This piece closes the top of a box-shaped tongue, on which a robot carries a roll of up to 1,000 kg in a trough. Distances are from the tongue's front end and from its centreline.

- It lies on two upright walls, 12 mm thick, whose outer faces are 320 mm apart. It ends at a cross wall 638 mm from the front. A 10 mm wall between the two closes the front end, flush with the plate's edge.
- The trough's flat foot is 92 mm wide and 470 mm long, with its middle at 243 mm. Its M10 screws are on the centreline at 143, 243 and 343 mm.
- Two end stops have M8 screws 20 mm to each side of the centreline, at 28.5 and 457.5 mm.
- A sensor with an M12 × 1 thread looks up at 293 mm on the centreline.
- The box is welded shut before any of these are fitted.
- Needed: 60 a year.

Nobody can reach a nut inside a closed box, so the plate itself must hold every thread. That sets its thickness at 10 mm: the M10 screws get one diameter of thread.

The plate is S235, 320 × 638 mm, laser cut with all eight holes, then bevelled and tapped. Its long edges end flush with the outer faces of the walls, so nothing stands out into the space beside the tongue. But flush edges leave no corner for a fillet weld, and the inside can't be reached. With square edges the plate would have no room for its weld, so its lower edge is bevelled 5 mm at 45° along both sides and the front. That makes a groove, which is welded from outside, and the plate still rests on 7 mm of each side wall and 5 mm of the front one. Its rear edge stays square: there a fillet on top joins it to the cross wall.

Between the walls it spans 296 mm. With the roll's weight spread over the trough's foot, each millimetre of length carries 9,810 / 470 = 20.9 N. Bending is then 20.9 / 2 × (148 - 23) = 1,306 N mm per mm, or 78 MPa in 10 mm plate and 86 MPa along the line of holes in the middle.

The model, in CadQuery:

```python
"""Tongue top. The origin is on the floor under the robot's middle: the tongue's front end is at y = -785, its centreline at x = 0, and z points up."""

import cadquery as cq


def both(spots):
    """The spots, left and right of the middle."""
    return [(side * a, b) for side in SIDES for a, b in spots]


SIDES = (-1, 1)
BODY_L = 1570
TONGUE_X = 160
SLOT_END = -147
TONGUE_Z = 160
TONGUE_TOP = 170
WELD_BEVEL = 5  # at 45 degrees, for a groove weld from outside
ROLL_Y = -542
ROLL_L = 325
CRADLE_HOLES = [(0, y) for y in (-100, 0, 100)]
GUIDE_Y = ROLL_L / 2 + 4
GUIDE_HOLES = both([(20, 48)])
ROLL_SWITCH, ROLL_SWITCH_AT = (12, 30), (0, 50)

GUIDE_SPOTS = [(x, end * (GUIDE_Y + y)) for end in SIDES for x, y in GUIDE_HOLES]

top = (
    cq.Workplane("XY", origin=(0, -BODY_L / 2, TONGUE_Z))
    .box(2 * TONGUE_X, SLOT_END + BODY_L / 2, TONGUE_TOP - TONGUE_Z, centered=(True, False, False))
    # The lower edges at the front and both sides; the rear one stays square
    .faces("<Z")
    .edges("not >Y")
    .chamfer(WELD_BEVEL)
)

result = (
    top.copyWorkplane(cq.Workplane("XY", origin=(0, ROLL_Y, TONGUE_TOP)))
    .pushPoints(CRADLE_HOLES)
    .hole(10)
    .pushPoints(GUIDE_SPOTS)
    .hole(8)
    .pushPoints([ROLL_SWITCH_AT])
    .hole(ROLL_SWITCH[0])
)
```
